The rear bearing of a small motor is a spherical bronze bush lying in a conical seat, where it can swivel to suit the shaft. Something must press it into that seat for life.

- Bush: 14 mm sphere, its centre taken as zero; its front face is flat from 4.0 on.
- Around it: a plain steel bore, 20.44 mm across, open at the front and without a groove or step.
- An oil felt, 3 mm thick, lies round the bush and ends at 3.3; it must stay in.
- Shaft: 8 mm, turning, passes through the middle.
- Free length in front: up to 9.
- Force on the bush: about 150 N, set by a press at assembly.
- It can't be reached later.

Yearly need: 50,000.

With no groove to use, the part has to hold itself in a plain bore and still act as a spring. One flat disc of spring steel, 0.5 mm thick, does both, and it is stamped in one go.

Its outside is 20.74 mm across, 0.15 mm a side more than the bore. Eight notches break the edge into barbs that give as the disc goes in and bite when it is pushed back. The barbs are 1.95 mm long. At 0.95 mm they would be too stiff in this sheet to give; at 1.95 mm they bend more easily than 0.95 mm barbs in 0.3 mm sheet, as (0.5 / 1.95)³ = 0.017 is less than (0.3 / 0.95)³ = 0.031.

The inner edge is a whole circle of 6.1 mm radius. It touches the sphere at 3.4 mm from its centre, and leaves the 8 mm shaft well clear. The ring and its barbs keep the felt in.

The bush pushes at 6.1 mm radius and the barbs hold at 10.22 mm, so each radial section has to carry 150 x (10.22 - 6.1) / 2π = 98 N mm. The stress is highest at the inner edge. Counting only the sheet inside the notches (8.42 mm radius), it is 6 x 98 / (0.5² x 6.1 x ln(8.42 / 6.1)) = 1,200 MPa. Soft sheet would yield; hardened spring steel doesn't.

Slots that part the inner edge into eight fingers would make a softer spring, but the ring behind them would be too weak. In 0.3 mm sheet, with 1.47 mm left behind each slot, it would see 6 x 98 / (1.47 x 0.3²) = 4,400 MPa, about three times what hardened spring steel bears. The disc would fold and could let go of the bush.

The part in build123d (millimetres):

```python
"""Bush retainer. Pushed in until its inner edge presses the bush into the cone with 150 N; its barbs lock at that depth. Both bend back, but lie flat here. Its rear face is z = 0, 3.3 in front of the bush's centre, and +z points to the front"""

from build123d import *

CAN_T = 2.28
NOSE_R = 12.5
RETAINER_T = 0.5
NOTCHES = 8
EDGE_R = 6.1
BARB = 0.15

with BuildPart() as p:
    with BuildSketch():
        Circle(NOSE_R - CAN_T + BARB)
        with PolarLocations(NOSE_R - CAN_T + 0.2, NOTCHES, start_angle=180 / NOTCHES):
            SlotOverall(4.4, 4, rotation=90, mode=Mode.SUBTRACT)
        Circle(EDGE_R, mode=Mode.SUBTRACT)
    extrude(amount=RETAINER_T)

result = p.part
```
